- Sits on top of an upright wire spool in a saw and passes the clamping force of a central bolt into it. It must sit centred on the spool.
- Datum: the spool's top face on its axis, z up.
- Spool: bore 44 mm H7 at the top, its edge not chamfered; the barrel beneath is 110 mm outside with the same bore; the end flange is 200 mm.
- Bolt: M20, with a round collar of 40 mm under its head. It is tightened with 120 N m, or about 120 / (0.2 x 0.02) = 30 kN.
- Speed: up to 3,500 rpm, in both directions.
- Spools are changed by hand, so the cap must drop into place easily.
- It works in a closed cabinet at 20 to 25 °C, with some coolant carried in by the wire.
- 40 machines with two spools each need 80 a year.

The bolt's collar is smaller than the spool's bore, so something must spread 30 kN on to the barrel. A turned C45 disc does this. Being round throughout, it adds hardly any imbalance at 3,500 rpm. It is blackened.

- **Flange:** 110 mm, the same as the barrel. The force goes straight down into the barrel's wall, and the spool's overhanging flange is not bent.
- **Thickness:** 14 mm in the middle, sloping to 6 mm at the rim, where little force is left. At the edge of the bore the shear is 30,000 / (π x 44 x 14) = 16 MPa.
- **Spigot:** 43.94 mm in the 44 mm bore, so the cap can sit 0.03 mm off the spool's axis, or 0.043 mm where the bore is at the upper limit of H7, 44.025 mm. It is 10 mm long, and its lower 4 mm taper by 2 mm a side, so it finds the bore by hand. A turning tool leaves a radius in its corner with the flange; at 0.4 mm this would ride on the edge of the spool's bore and hold the flange about 0.25 mm off the spool. So the spigot has a relief groove right under the flange, 2 mm wide and 0.5 mm deep, turned with a nose radius of at most 0.4 mm; 4 mm of full diameter remain to centre the cap.
- **Bolt hole:** 22 mm, which leaves the centring to the spigot.

The model, in CadQuery:

```python
"""Spool cap."""

import cadquery as cq

SPOOL_BORE = 44
SPOOL_CAP_T = 14
CLEAR = {3: 3.2, 4: 4.5, 5: 5.5, 6: 6.6, 8: 9, 10: 11, 12: 13.5, 16: 17.5, 20: 22}

spigot = SPOOL_BORE / 2 - 0.03
cap = (
    cq.Workplane("XZ")
    .polyline([
        (CLEAR[20] / 2, -10),
        (spigot - 2, -10),
        (spigot, -6),
        (spigot, -2),  # relief groove under the flange; nose radius 0.4 at most
        (spigot - 0.5, -2),
        (spigot - 0.5, 0),
        (55, 0),
        (55, 6),
        (30, SPOOL_CAP_T),
        (CLEAR[20] / 2, SPOOL_CAP_T),
    ])
    .close()
    .revolve(360, (0, 0, 0), (0, 1, 0))
)

result = cap
```
